Filter vents in the sides of an indoor switchgear cabinet need an outer cover that passes air, sheds splashed water and comes off from outside when the dusty mat is changed. Measured from the vent's middle on the panel's face, the cover goes over a frame 145.4 mm square, whose rim stands from 2 to 6 mm proud and tapers by 2 degrees; on its left and right sides the rim has barbs at ±35 mm in height, 12 mm long and 1 mm high, each with its catching face at 2 mm and a ramp that runs out at 5 mm. The cover also keeps a mat 120 mm square in place, with the mat's outer face at 8 mm, and 1,200 covers are needed a year.

Slats, snap windows and a thin rim in one piece suit injection moulding, and 1,200 a year can carry the mould. The material is ABS V0, as the cover sits on electrical equipment.

The cover is 150 mm square with walls of 2 mm, which leaves 0.2 mm round the frame. It stands 12 mm proud: 8 mm for the mat and 4 mm for the slats, whose backs hold the mat.

Sixteen slats slope down and outward at 45 degrees, so water runs off to the outside. Their pitch is 7.25 mm. Seen straight on, 7.25 − 4 − 2 = 1.25 mm stays open between them, so core and cavity can meet there and the slats need no slides. Two upright ribs divide their length into thirds.

Four windows, 13 mm long, take the barbs. Their edge lies at 1.9 mm, so the cover has only 0.1 mm of play. Two slides in the mould form them.

The cover snaps onto the frame, but doesn't yet come off from outside as it must: the barbs' catching faces stand square to the pull and overlap its walls by 0.8 mm, which locks it on. The frame's designer is asked to slope these faces at 45 degrees, from 2 mm at the rim to 3 mm at the barbs' tips, so that a pull spreads the walls over them. Until the frame has these slopes, the need isn't met. The cover itself can stay as it is: its walls' inner faces, 72.93 mm from the middle, will meet the slope at 2 + 72.93 − 72.7 = 2.23 mm, and the play will grow to 2.23 − 1.9 = 0.33 mm.

A notch in the left wall's edge on the panel, 10 mm long and 1.5 mm high, gives a screwdriver its hold. It lies midway between the windows, so that the screwdriver can lift the wall off both barbs once these are sloped, and it is open toward the panel, so it needs no slide.

The part in FreeCAD (millimetres):

```python
"""Vent grille."""

import math

import FreeCAD as App
import Part
from FreeCAD import Vector

BOTH = (-1, 1)
VENT = 150
VENT_PROUD = 12
VENT_WALL = 2
LOUVRE_FIELD, LOUVRES, LOUVRE_DEEP = (108, 116), 16, 4
SLATS = [LOUVRE_FIELD[1] * (k / LOUVRES - 0.5) + 1.4 for k in range(LOUVRES)]
VENT_RIM = (2, 6)
VENT_CATCHES = (-35, 35)
VENT_BARB = 12
CATCH_PLAY = 0.1
NOTCH = (10, 1.5)  # length and height


def span(size, middle=0):
    return middle - size / 2, middle + size / 2


def rounded_outline(size, z, radius):
    """A rectangle with rounded corners, centred on the Z axis at that height."""
    x, y = size[0] / 2 - radius, size[1] / 2 - radius
    centres = ((x, y), (-x, y), (-x, -y), (x, -y))
    arcs = [
        Part.makeCircle(radius, Vector(cx, cy, z), Vector(0, 0, 1), 90 * k, 90 * (k + 1))
        for k, (cx, cy) in enumerate(centres)
    ]
    edges = []
    for arc, following in zip(arcs, arcs[1:] + arcs[:1]):
        edges += [arc, Part.makeLine(arc.Vertexes[-1].Point, following.Vertexes[0].Point)]
    return Part.Wire(edges)


def pad(size, z, place=(0, 0), radius=0, taper=0):
    """A rectangular pad or pocket, drawn at the first height and tapering toward the second."""
    if not radius:
        corner = Vector(place[0] - size[0] / 2, place[1] - size[1] / 2, z[0])
        return Part.makeBox(size[0], size[1], z[1] - z[0], corner)
    inset = (z[1] - z[0]) * math.tan(math.radians(taper))
    first = rounded_outline(size, z[0], radius)
    second = rounded_outline((size[0] - 2 * inset, size[1] - 2 * inset), z[1], radius - inset)
    return Part.makeLoft([first, second], True, True).translated(Vector(place[0], place[1], 0))


def blend_floor(shape, near, radius=0.8):
    """Rounds the inside corners between the floor at that point and the walls and bosses on it."""
    point = Part.Vertex(Vector(*near))
    planes = [face for face in shape.Faces if isinstance(face.Surface, Part.Plane)]
    floor = min(planes, key=lambda face: face.distToShape(point)[0])
    return shape.makeFillet(radius, floor.Edges)


def prism(corners, x):
    """A polygon of (y, z) corners between two positions along X."""
    points = [Vector(x[0], y, z) for y, z in corners]
    return Part.Face(Part.makePolygon(points + points[:1])).extrude(Vector(x[1] - x[0], 0, 0))


(width, height), back = LOUVRE_FIELD, VENT_PROUD - LOUVRE_DEEP

grille = pad((VENT, VENT), (0, VENT_PROUD), radius=5, taper=2)
grille = grille.makeFillet(2, [e for e in grille.Edges if abs(e.CenterOfMass.z - VENT_PROUD) < 0.01])
grille = grille.cut(pad((VENT - 2 * VENT_WALL, VENT - 2 * VENT_WALL), (0, VENT_PROUD - VENT_WALL), radius=3, taper=2))
grille = grille.fuse(pad((width + 3, height + 3), (back, VENT_PROUD - VENT_WALL), radius=1.5)).removeSplitter()
grille = blend_floor(grille, ((VENT + width) / 4, 0, VENT_PROUD - VENT_WALL))
grille = grille.cut(prism([(-height / 2, VENT_PROUD), (0.1 - height / 2, back), (height / 2 - 0.1, back), (height / 2, VENT_PROUD)], span(width)))

slats = [
    prism([(y, VENT_PROUD), (y + LOUVRE_DEEP, back), (y + LOUVRE_DEEP + 2, back), (y + 2, VENT_PROUD)], span(width + 2))
    for y in SLATS
]  # slats shed water outward
ribs = [pad((VENT_WALL, height + 2), (back, VENT_PROUD), (s * width / 6, 0)) for s in BOTH]
grille = grille.multiFuse(slats + ribs).removeSplitter()

for y in VENT_CATCHES:
    grille = grille.cut(pad((VENT, VENT_BARB + 1), (VENT_RIM[0] - CATCH_PLAY, VENT_RIM[1]), (0, y)))  # for the barbs of the frame
grille = grille.cut(pad((2 * VENT_WALL + 1, NOTCH[0]), (-1, NOTCH[1]), (-VENT / 2, 0)))  # for a screwdriver, in the left wall

result = grille
Part.show(result)
```
